- Job: joins the pivot rod and the grip rod of a swinging carrying handle at the front of a 92 kg tracked robot, one at each end of the rods.
- Rods: both 12 mm in diameter, axes 58 mm apart, end faces flush, each end tapped M5.
- Inboard: a rubber friction washer, 20 mm across, presses on the inner face around the pivot.
- Stops: the handle swings from 60° above level to 90° below. At each end a fixed shoulder meets the long edge, 6 mm from the centre line: the upper one 9 to 13 mm from the pivot, the lower one 9 to 17 mm. The shoulders reach 3 mm past the rods' end faces.
- Load: lifting the robot's front end puts 250 N straight up on each grip end, with the handle against its upper stop.
- Environment: mud, water, knocks.
- Need: 20 a year.

The stops settle the width: edges 6 mm from the centre line make a 12 mm strip. With round ends about the two holes it is 70 mm long, and no corner catches a hand.

At the upper stop half of the 250 N acts across the link, 45 mm beyond the shoulder: 5.6 N m. In a strip 3 mm thick and 12 mm deep that is about 80 MPa, well within 304. At 3 mm the edge also meets the shoulder over its full thickness and ends flush with it.

Stainless steel needs no paint, which the washer and the stops would rub off. The part is a flat laser-cut blank with two 5.5 mm holes for M5 screws and no bend.

The model, in FreeCAD:

```python
"""Handle link."""

import FreeCAD as App
import Part
from FreeCAD import Vector

HANDLE_REACH = 58
LINK_W = 12
LINK_T = 3
CLEAR = {3: 3.4, 4: 4.5, 5: 5.5, 6: 6.6, 8: 9}

x = HANDLE_REACH / 2
r = LINK_W / 2

outline = Part.Wire([
    Part.LineSegment(Vector(-x, -r, 0), Vector(x, -r, 0)).toShape(),
    Part.Arc(Vector(x, -r, 0), Vector(x + r, 0, 0), Vector(x, r, 0)).toShape(),
    Part.LineSegment(Vector(x, r, 0), Vector(-x, r, 0)).toShape(),
    Part.Arc(Vector(-x, r, 0), Vector(-x - r, 0, 0), Vector(-x, -r, 0)).toShape(),
])
link = Part.Face(outline).extrude(Vector(0, 0, LINK_T))

for hole_x in (-x, x):
    link = link.cut(Part.makeCylinder(CLEAR[5] / 2, LINK_T, Vector(hole_x, 0, 0)))

result = link
Part.show(result)
```
